- This screw clamps an end cap to the barrel of an air cylinder. The customer's mounting must be bolted on at the same spot, on the same axis.
- Datum: the cap's mounting face. The screw's seat lies 7.5 mm below it, in a notch that leaves room for a head of 11.8 mm. Nothing may stand above the mounting face.
- Below the seat come 16 mm of cap with an 8.8 mm hole, then the aluminium barrel with an M6 thread 21 mm deep.
- The mounting's M6 screws enter 12 to 14 mm below the mounting face.
- Air at 12 bar pulls on each screw with 377 N, and the mounting can add as much. The joint must stay closed.
- Tightened with a key from outside, where splashes occur.
- Eight per cylinder: 80,000 a year.

At 80,000 a year this is a cold-heading job: head and socket are formed, the outer thread is rolled, and only the inner M6 is drilled and tapped. The bolt steel is tempered to class 8.8 and zinc plated.

The head is 11 mm across and 7.3 mm high, so it stays 0.2 mm under the mounting face. Its 6 mm hexagon is 3.5 mm deep. The mounting thread starts below it and ends 16 mm from the top, beyond the longest mounting screw.

That thread runs down past the head, so the neck below is 8.3 mm thick. It leaves 25.8 mm² round the inner M6, more than the 20.1 mm² of the outer M6, so the hollow part isn't the weakest. The neck tapers only below the end of the drilled hole.

The screw is 34 mm long under the head and engages 18 mm of aluminium, three diameters. Tightened to 7 N m it pulls with about 5.8 kN, far above the air's share.

The model, in FreeCAD:

```python
"""Cap screw. z = 0 is the face under the head that bears on the cap, 7.5 mm below the cap's mounting face; the head points to +Z."""

import math
import FreeCAD as App
import Part
from FreeCAD import Vector

SMALL_BREAK = 0.2
DRILL_POINT = 118
SCREW_THREAD, SCREW_PITCH, SCREW_CORE = 6, 1, 5
HEAD_D, HEAD_HEIGHT, HEAD_CHAMFER = 11, 7.3, 0.6
NECK_D, NECK_LENGTH, NECK_CONE, SCREW_LENGTH = 8.3, 12.5, 2.5, 34
SCREW_BLANK_D = SCREW_THREAD - 0.65 * SCREW_PITCH
SOCKET_AF, SOCKET_DEPTH = 6.08, 3.5  # across flats as ISO 4762 has it for a key of 6
MOUNT_DEPTH, MOUNT_CORE_DEPTH = 16, 17.6


def rise(length, angle):
    return length * math.tan(math.radians(angle))


def point_length(d, point=DRILL_POINT):
    """The height of a drill's cone."""
    return rise(d / 2, 90 - point / 2)


def section(outline):
    """The half section of a round piece, to be revolved about Z."""
    points = [Vector(r, 0, z) for r, z in outline]
    return Part.Face(Part.makePolygon(points + points[:1]))


def drilled(d, depth, point=DRILL_POINT):
    """The end of a drilled hole's outline."""
    return [(d / 2, depth), (0, depth + point_length(d, point))]


SCREW_HEAD = [(0, HEAD_HEIGHT), (HEAD_D / 2 - HEAD_CHAMFER, HEAD_HEIGHT), (HEAD_D / 2, HEAD_HEIGHT - HEAD_CHAMFER), (HEAD_D / 2, 0), (NECK_D / 2 + SMALL_BREAK, 0),
              (NECK_D / 2, -SMALL_BREAK), (NECK_D / 2, -NECK_LENGTH), (SCREW_BLANK_D / 2, -NECK_LENGTH - NECK_CONE)]
SCREW_THREAD_END = -NECK_LENGTH - NECK_CONE - SCREW_PITCH

shank = [(SCREW_BLANK_D / 2, SCREW_THREAD_END), (SCREW_THREAD / 2, SCREW_THREAD_END), (SCREW_THREAD / 2, -SCREW_LENGTH), (0, -SCREW_LENGTH)]
mount = [(0, 0), (SCREW_THREAD / 2, 0), (SCREW_THREAD / 2, MOUNT_DEPTH), (SCREW_CORE / 2, MOUNT_DEPTH), *drilled(SCREW_CORE, MOUNT_CORE_DEPTH)]
screw = section(SCREW_HEAD + shank).revolve(Vector(0, 0, 0), Vector(0, 0, 1), 360)

socket_r = SOCKET_AF / 2 / math.cos(math.radians(30))
corners = [Vector(socket_r * math.cos(math.radians(60 * i)), socket_r * math.sin(math.radians(60 * i)), HEAD_HEIGHT) for i in range(6)]
socket = Part.Face(Part.makePolygon(corners + corners[:1])).extrude(Vector(0, 0, -SOCKET_DEPTH))
screw = screw.cut(socket)

mount_hole = section([(r, HEAD_HEIGHT - depth) for r, depth in mount]).revolve(Vector(0, 0, 0), Vector(0, 0, 1), 360)
screw = screw.cut(mount_hole)

result = screw
Part.show(result)
```
